Design the base of a short antenna mast on a delivery drone.

- It stands on the top face of a 19 mm square aluminium arm and is held by one M3 x 25 screw that comes up through the arm.
- Around it sits a plastic saddle with a slot 10.2 mm wide and 14.6 mm long. The saddle's top is 8 mm above the arm. The slot must stop the base from turning, and the base must keep the saddle from lifting.
- Above, it holds a 5 mm carbon rod for good. The rod's lower end is 22 mm above the arm.
- In a 2.5 g manoeuvre the mast's top pulls sideways with 1.2 N, 184 mm above the arm.
- A compass is on top, so nothing magnetic.
- Rain and sun; 100 a year.

Aluminium is non-magnetic and turns quickly, so the foot is 6061-T6 bar, 14 mm across, anodised. Two flats 10 mm apart are milled up to 8.3 mm. They key into the saddle, and the full diameter above them forms the shoulders that hold it down.

The foot must clamp metal to metal on the arm, so that no plastic can creep and loosen the screw. So the flats end 0.3 mm above the saddle's top. If they ended level with it, under a saddle moulded or printed 0.2 mm too tall the shoulders would clamp plastic and the foot would stand off the arm. A saddle of the right height can lift by only 0.3 mm. The sideways pull gives 1.2 × 184 = 221 N mm. Over the 5 mm from the screw to the edge of a flat, that adds 44 N to the screw, little for an M3.

The screw has 25 - 19 = 6 mm in the foot, so the thread is 9 mm deep. From above, a 5.1 mm socket takes 16 mm of rod with 0.05 mm of adhesive all round. Some 10 mm of solid metal stays between the two holes. The top tapers to 10 mm.

The model, in CadQuery:

```python
"""Mast foot. Bolted metal to metal on the arm; the shoulders over its flats keep the saddle down."""

from math import radians, tan
import cadquery as cq

SADDLE_T = 4
SADDLE_EAR = (6, 9, 4)
MAST_FOOT_D, MAST_FOOT_TOP_D, MAST_FOOT_BARREL, MAST_FOOT_H = 14, 10, 24, 38
MAST_FLATS = 10
SADDLE_LIFT = 0.3  # keeps the shoulders off a saddle that comes out too tall
MAST_FLATS_H = SADDLE_T + SADDLE_EAR[2] + SADDLE_LIFT
MAST_THREAD_L, MAST_DRILL_L = 9, 11.5
ROD_BORE = 5.1
FOOT_SOCKET = 16


def turned(*outline):
    """Solid of revolution about z from (radius, height) points."""
    return cq.Workplane("XZ").polyline(outline).close().revolve(360, (0, 0, 0), (0, 1, 0))


def tapped(major, core, thread, drilled):
    """A blind tapped hole up from z = 0, with the point of a 140 degree drill."""
    return turned((0, 0), (major / 2, 0), (major / 2, thread), (core / 2, thread), (core / 2, drilled), (0, drilled + core / 2 * tan(radians(20))))


body = turned((0, 0), (MAST_FOOT_D / 2 - 0.5, 0), (MAST_FOOT_D / 2, 0.5), (MAST_FOOT_D / 2, MAST_FOOT_BARREL), (MAST_FOOT_TOP_D / 2, MAST_FOOT_H), (0, MAST_FOOT_H))
flats = (
    cq.Workplane("XY")
    .rarray(MAST_FLATS + MAST_FOOT_D, 1, 2, 1)
    .box(MAST_FOOT_D, MAST_FOOT_D, MAST_FLATS_H, centered=(True, True, False))
)
hole = tapped(3, 2.5, MAST_THREAD_L, MAST_DRILL_L)
foot = (
    body.cut(flats)
    .cut(hole)
    .faces(">Z")
    .workplane(origin=(0, 0, MAST_FOOT_H))
    .hole(ROD_BORE, FOOT_SOCKET)
)

result = foot
```
